Sixty times a year we need the low front bar of a portable cell box. It carries the front edge of the box's sliding floor, with half the cells' weight, at most 35 N, and catches the lid above it. Measure from the centreline, the box's bottom and the box's front plane.

The bar is screwed to two side walls with M4 threads at ±136, 15 up; the box is 282 wide. The floor is 3 thick, lies from 2.5 to 5.5 up, slides out to the right and reaches 3.6 forward of the front plane. The lid, 5 thick, starts 20.5 up. Its knob turns on an axis 32 up on the centreline, with a tongue 12 wide and 2 thick, 6.1 to 8.1 forward, reaching 22 from the axis. A quarter turn must lock or free it. The operator should still see the lowest cells.

Seeing the lowest cells decides the material: clear polycarbonate, milled from sheet. The bar is 282 × 20 × 12 mm, so it ends 0.5 mm below the lid.

A groove along the inner face, 3.4 mm high and 4 mm deep, carries the floor's edge with 0.4 mm of play. It runs out at both ends, so the floor can leave to the right.

The knob's tongue dips 10 mm into the bar. It gets a slot 3 mm wide and 11 mm deep from above. While turning, the tongue sweeps about 19 mm to one side at the bar's top edge, so a slot 48 mm long lets it swing either way.

Slot and groove weaken the middle. Counting only the solid 8 × 9 mm below the slot, 35 N spread over the 272 mm between the screws gives 35 × 272/8 = 1,190 N mm, or 11 MPa. Polycarbonate carries that easily.

The model, in build123d:

```python
"""Cassette lip."""

from build123d import *

FACE_T = 5
CASSETTE_W = 282
CASSETTE_T = 10
CASSETTE_SIDE_X = (CASSETTE_W - CASSETTE_T) / 2
SHUTTER_Y = 2.5
SHUTTER_T = 3
SHUTTER_DEEP = 4
SHUTTER_PLAY = 0.4
SHUTTER_WAY = (SHUTTER_Y, SHUTTER_Y + SHUTTER_T + SHUTTER_PLAY)
LIP_H, LIP_T, LIP_SCREW_Y, CATCH_SLOT, CATCH_DEEP = 20, 12, 15, (48, 3), 11
TONGUE_T = 2
TONGUE_Z = 1.1
CLEAR = {3: 3.4, 4: 4.5, 5: 5.5, 6: 6.6, 8: 9}
XP = (1, 0, 0)
YP = (0, 1, 0)
ZP = (0, 0, 1)
DOWN_FROM = (Align.CENTER, Align.CENTER, Align.MAX)


def spot(origin, z=ZP, x=None):
    """A place whose z axis looks out of a face."""
    return Plane(origin, x_dir=x or (YP if z[0] else XP), z_dir=z).location


def level(z, points, way=ZP):
    return [spot((x, y, z), way) for x, y in points]


def block(x, y, z, mode=Mode.ADD):
    """A box between two values on each axis."""
    with Locations((sum(x) / 2, sum(y) / 2, sum(z) / 2)):
        Box(abs(x[1] - x[0]), abs(y[1] - y[0]), abs(z[1] - z[0]), mode=mode)


def drill(spots, d, depth):
    with Locations(*spots):
        Cylinder(d / 2, depth, align=DOWN_FROM, mode=Mode.SUBTRACT)


def lip_screws():
    return level(LIP_T, [(s * CASSETTE_SIDE_X, LIP_SCREW_Y) for s in (-1, 1)])


x = CASSETTE_W / 2
with BuildPart() as lip:
    block((-x, x), (0, LIP_H), (0, LIP_T))
    block((-x, x), SHUTTER_WAY, (0, SHUTTER_DEEP), Mode.SUBTRACT)
    with BuildSketch(Plane((0, LIP_H, FACE_T + TONGUE_Z + TONGUE_T / 2), XP, YP)):
        SlotOverall(*CATCH_SLOT)
    extrude(amount=-CATCH_DEEP, mode=Mode.SUBTRACT)
    drill(lip_screws(), CLEAR[4], LIP_T)

result = lip.part
```
